The battery plug of a spraying drone is its only switch, so its fixed half must sit firmly on a landing leg, where a hand can reach it.

Take the leg's axis as z, with z = 0 at the plug's mid-height. The leg is an 18 mm tube and has no hole here. The plug's body measures 14 mm in y and 31 mm in z, with rounded corners, and is centred at y = −25, outside the leg. It mates at x = −12. At x = 22 it has a collar 1.2 mm larger all round, from which two thick leads run on. An M3 thread lies in its lower side at x = 16.

Pulling the plug takes up to 80 N along x. Above, the leg's seat begins at z = 25.8. The plug must be removable with its leads attached. Rain, sun and spray. Need: 3,000 a year.

An 80 N pull, 25 mm off the leg's axis, twists the holder with 2 N m, and there is no hole in the leg to pin it. So the holder clamps: a slit collar 37 mm high, with a bore of 18.05 mm at its middle and two ears that two M3 bolts draw together, 20 mm apart.

Beside it stands a box for the plug, from x = −11 to 22. The pocket is 14.2 × 31.2 mm at the mating end and widens toward x = 22, so that one slide can leave the mould and the plug goes in from the lead side, harness and all. Its larger collar stops against the box and takes the pull of unplugging. An M3 screw through the lower wall takes the push of mating.

A web and a flat cheek, both 2.6 mm thick, join box and collar. They stand apart along x, which suits the twist. The piece is moulded in PA6-GF30, parted through its middle, and the screw holes are drilled.

The model, in OpenSCAD:

```openscad
// Plug holder.

$fn = 96;

DRAFT = 0.6;  // ribs, bores and short walls of all mouldings
CLEAR_M3 = 3.4;
LEG_D = 18;
EAR_HALF = 4.8;
EAR_REACH = 19.5;
EAR_BOLT_Y = 15.5;
EAR_SLIT = 3;
FIT = 0.05;  // on the diameter, where a slit or glued bore is narrowest
SEAT_FIT = 0.2;
RUNG_COLLAR = 23.5;
HOLDER_HEIGHT = 37;
HOLDER_WALL = 2.6;
HOLDER_X = [-11, 22];
HOLDER_BOLT_Z = 10;
HOLDER_WEBS = [7.5];
HOLDER_GROOVES = [2, 5.5, 9];
HOLDER_SCREW_X = 16;
HOLDER_CHEEK = [-12.2, 9];  // the flat face beside the plug's mouth: its x, its far edge
HOLDER_SEAM = 3;  // the seam in it
PLUG = [14, 31];
PLUG_Y = -25;
PLUG_CORNER = 2.5;

half = HOLDER_HEIGHT / 2;
outer = PLUG[0] / 2 + HOLDER_WALL + 0.3;
slope = tan(DRAFT);
eps = 0.01;

// A round boss, widest at mid-height.
module boss(d) {
    hull()
        for (way = [0, 1])
            mirror([0, 0, way])
                cylinder(h = half, r1 = d / 2, r2 = d / 2 - half * slope);
}

// A wall that narrows by its draft on all sides, up and down from mid-height.
module wall(xs, ys) {
    size = [xs[1] - xs[0], ys[1] - ys[0]];
    inset = 2 * half * slope;
    translate([(xs[0] + xs[1]) / 2, (ys[0] + ys[1]) / 2, 0])
        hull()
            for (way = [0, 1])
                mirror([0, 0, way])
                    linear_extrude(height = half, scale = [1 - inset / size[0], 1 - inset / size[1]])
                        square(size, center = true);
}

// A round through hole, narrowest at mid-height.
module bore(d) {
    h = half + eps;
    r = d / 2 + h * slope;
    rotate_extrude()
        polygon([[0, -h], [r, -h], [d / 2, 0], [r, h], [0, h]]);
}

module leg_bore() {
    bore(LEG_D + FIT);
    r = (LEG_D + 1.3) / 2;
    for (way = [0, 1])
        mirror([0, 0, way])
            translate([0, 0, half - 1])
                cylinder(h = 1 + eps, r1 = r - 1, r2 = r + eps);
}

module ear_slit() {
    h = half + eps;
    w = EAR_SLIT / 2;
    end = w + h * slope;
    translate([0, EAR_REACH + 1, 0])
        rotate([90, 0, 0])
            linear_extrude(height = EAR_REACH + 1)
                polygon([[-end, -h], [end, -h], [w, 0], [end, h], [-end, h], [-w, 0]]);
}

module plug_pocket() {
    length = HOLDER_X[1] - HOLDER_X[0] + 1;
    r = PLUG_CORNER + SEAT_FIT / 2;
    hull()
        for (y = [-1, 1], z = [-1, 1])
            translate([
                HOLDER_X[0] - 0.5,
                PLUG_Y + y * (PLUG[0] / 2 - PLUG_CORNER),
                z * (PLUG[1] / 2 - PLUG_CORNER)
            ])
                rotate([0, 90, 0])
                    cylinder(h = length, r1 = r, r2 = r + length * slope);
}

// Holes that are cut after moulding.
module holder_holes() {
    for (z = [-HOLDER_BOLT_Z, HOLDER_BOLT_Z])
        translate([-EAR_HALF - 0.1, EAR_BOLT_Y, z])
            rotate([0, 90, 0])
                cylinder(h = 2 * EAR_HALF + 2, d = CLEAR_M3);
    translate([HOLDER_SCREW_X, PLUG_Y, -half - eps])
        cylinder(h = HOLDER_WALL + 2 + eps, d = CLEAR_M3);
}

difference() {
    union() {
        boss(RUNG_COLLAR);
        ear = EAR_HALF + HOLDER_BOLT_Z * slope;
        wall([-ear, ear], [0, EAR_REACH]);
        wall(HOLDER_X, [PLUG_Y - outer, PLUG_Y + outer]);
        for (x = HOLDER_WEBS)
            wall([x - HOLDER_WALL / 2, x + HOLDER_WALL / 2], [PLUG_Y + outer - 1, -4]);
        wall([HOLDER_CHEEK[0], HOLDER_CHEEK[0] + HOLDER_WALL], [PLUG_Y + outer - 1.5, HOLDER_CHEEK[1]]);
    }
    ear_slit();
    for (x = HOLDER_GROOVES)
        translate([x, PLUG_Y - outer - 0.2, 0])
            bore(1.6);
    translate([HOLDER_CHEEK[0] - 0.2, HOLDER_SEAM, 0])
        bore(1.2);
    leg_bore();
    plug_pocket();
    holder_holes();
}
```
